I need the foot of a floor-standing lifting arm, 120 a year. A tube 159 mm outside and 7.5 mm thick stands on its centre, which is your datum. Four upright ribs, 10 mm thick, run out along the diagonals to 252 mm. The arm swings all round and puts 4 kN m on the foot in any direction.

Eight M20 floor anchors hold it down, at (±200, ±110) and (±110, ±200). Four M16 jack bolts, 205 mm out on the two axes, push on the floor to level it. A sheet cover drops over the foot, 494 mm square inside. It is held by M6 screws through two opposite sides, 60 and 190 mm either side of the middle and 8 mm above the floor. Water that gets into the tube must be able to run out.

The anchors, and what the plate bears on, set the strength. With 4 kN m about the centre, an anchor 228 mm out, in line with the load, pulls 4,000,000 x 228 / 208,400 = 4.4 kN. It stands 59 mm from the face of the nearest rib. Taking a strip about 118 mm wide, a 16 mm plate bends at some 51 MPa, so plain S235 is ample there.

The plate must not be left standing on its jacks. It would then tip about the jack under the load. The anchors' distances from that jack add up to 1,640 mm and their squares to 544,600, so it is pressed with 4,000,000 x 1,640 / 544,600 = 12 kN, 125 mm from the tube. Over a strip 250 mm wide that is some 141 MPa, and tightening the anchors is worse. At some 30 kN each, usual for M20, they put 60 kN on every jack, midway between two anchors 220 mm apart. That bends the 167 mm of plate between tube and edge with 60,000 x 220 / 4 = 3,300,000 N mm, or some 463 MPa: the plate would yield. So once it is level, steel packs go under it beside every anchor, and the jacks are backed off before the anchors are tightened. A load in line with an anchor can then press on the one pack there, with 4,000,000 x 1,826 / 625,200 = 11.7 kN. Water still runs out between the packs. Each pack is as near a rib as its anchor, so the plate bends at some 137 MPa, which 16 mm of S235 still bears.

That thickness also lets the jacks thread straight into the plate, and puts the cover's screws at mid-thickness, in M6 holes 12 mm deep in the edge. The outline is 493 mm square, which leaves 0.5 mm a side under the cover for paint and folding error; the screws spring the sheet across it. A 130 mm hole in the middle drains the tube and still leaves a land inside its 144 mm bore.

Outline and plain holes are laser cut in one go. The threads are drilled and tapped in a jig.

The part in FreeCAD (millimetres):

```python
"""Base plate."""

import FreeCAD as App
import Part
from FreeCAD import Vector
from math import cos, radians, sin, tan

PITCH = {4: 0.7, 5: 0.8, 6: 1, 8: 1.25, 10: 1.5, 12: 1.75, 16: 2, 20: 2.5}
CLEAR = {4: 4.5, 5: 5.5, 6: 6.6, 8: 9, 10: 11, 12: 13.5, 16: 17.5, 20: 22}
BLIND_RUN_OUT = 2  # pitches of drilled hole under a blind thread
PLINTH = 500
COVER_T, COVER_GAP = 3, 0.5  # it bears a foot; the gap is room for coats and folding, and the screws spring the walls across it
BASE, BASE_T, BASE_HOLE = PLINTH - 2 * (COVER_T + COVER_GAP), 16, 130  # under the covers
ANCHOR_FAR, ANCHOR_NEAR, JACK_CIRCLE = 200, 110, 410  # M20 floor anchors and M16 levelling jacks
COVER_SCREW_Y, COVER_THREAD = (60, 190), 12


def ring(diameter, count, start=0):
    angles = [radians(start + 360 / count * k) for k in range(count)]
    return [Vector(diameter / 2 * cos(a), diameter / 2 * sin(a), 0) for a in angles]


def square(x_pitch, y_pitch):
    return [Vector(i * x_pitch / 2, j * y_pitch / 2, 0) for i in (-1, 1) for j in (-1, 1)]


ANCHORS = square(2 * ANCHOR_FAR, 2 * ANCHOR_NEAR) + square(2 * ANCHOR_NEAR, 2 * ANCHOR_FAR)
JACKS = ring(JACK_CIRCLE, 4)


def wall(size, side, along, height):
    """A place on the outside of a tray's wall, facing outward."""
    x, y = {"right": (1, 0), "left": (-1, 0), "top": (0, 1), "bottom": (0, -1)}[side]
    origin = Vector(x * size[0] / 2 + abs(y) * along, y * size[1] / 2 + abs(x) * along, height)
    return App.Placement(origin, App.Rotation(Vector(0, 0, 1), Vector(x, y, 0)))


COVER_THREADS = [wall((BASE, BASE), side, k * y, BASE_T / 2) for side in ("left", "right") for y in COVER_SCREW_Y for k in (-1, 1)]


def half_section(*corners):
    """The section of a turned piece through corners (diameter, z)."""
    points = [Vector(d / 2, 0, z) for d, z in corners]
    return Part.Face(Part.makePolygon(points + points[:1]))


def blind_thread(size, depth):
    """What tap and tap drill take out under z = 0."""
    core = round(size - PITCH[size], 1)
    drilled = depth + BLIND_RUN_OUT * PITCH[size]
    section = half_section((0, 0), (size, 0), (size, -depth), (core, -depth), (core, -drilled), (0, -drilled - core / 2 / tan(radians(59))))
    return section.revolve(Vector(0, 0, 0), Vector(0, 0, 1), 360)


def holes(places, diameter):
    return [Part.makeCylinder(diameter / 2, BASE_T + 2, place - Vector(0, 0, 1)) for place in places]


def tapped(places, size, depth):
    thread = blind_thread(size, depth)
    return [thread.transformed(place.toMatrix()) for place in places]


plate = Part.makeBox(BASE, BASE, BASE_T, Vector(-BASE / 2, -BASE / 2, 0))
plate = plate.makeFillet(10, [e for e in plate.Edges if abs(e.BoundBox.ZLength - BASE_T) < 0.01])
plate = plate.cut(holes([Vector(0, 0, 0)], BASE_HOLE))  # drains the column
plate = plate.cut(holes(ANCHORS, CLEAR[20]))
plate = plate.cut(holes(JACKS, 16))
plate = plate.cut(tapped(COVER_THREADS, 6, COVER_THREAD))

result = plate
Part.show(result)
```
